Door mirrors on a light shuttle are screwed to a body side of 3 mm ABS, which is too soft to hold the screws by itself. This part backs it up from inside.

- The mirror's foot outside is 60 x 30 mm and 4 mm thick, with two holes 40 mm apart on its long axis.
- The screws are 4.8 x 13 mm tapping screws, driven from outside. Nobody can reach behind the panel at that stage.
- The mirror weighs about 0.65 kg. Someone may push it with 100 N, 150 mm above the foot.
- The inner face of the panel is flat there, and damp.
- Two per vehicle, so 200 a year, with no left or right.

Since nobody can hold a nut, the thread has to be waiting behind the panel. A small plate glued to the inner face provides it.

It is 3 mm aluminium, laser-cut to 70 x 40 mm with 5 mm corners. That is 5 mm larger than the mirror's foot all round, so the ABS is clamped between two stiff faces and the load spreads beyond the foot's edge. The two 3.8 mm pilot holes are 40 mm apart. A 13 mm screw passes 4 mm of foot and 3 mm of panel, and still has 6 mm left, its point included, to cut into the 3 mm plate.

A push of 100 N at 150 mm is 15 N m. The foot tips over its edge, 15 mm from the screws, so each screw is pulled with about 500 N.

Aluminium doesn't rust in the damp. The plate is symmetrical and fits both sides.

The part in CadQuery (millimetres):

```python
"""Mirror plate."""

import cadquery as cq

SIDES = (1, -1)  # the two holes lie on either side of the middle
PILOT = 3.8

t = 3
holes = [(s * 20, 0) for s in SIDES]

result = (
    cq.Workplane("XY")
    .box(70, 40, t, centered=(True, True, False))
    .edges("|Z")
    .fillet(5)
    .faces(">Z")
    .workplane(origin=(0, 0, t))
    .pushPoints(holes)
    .hole(PILOT)
)
```
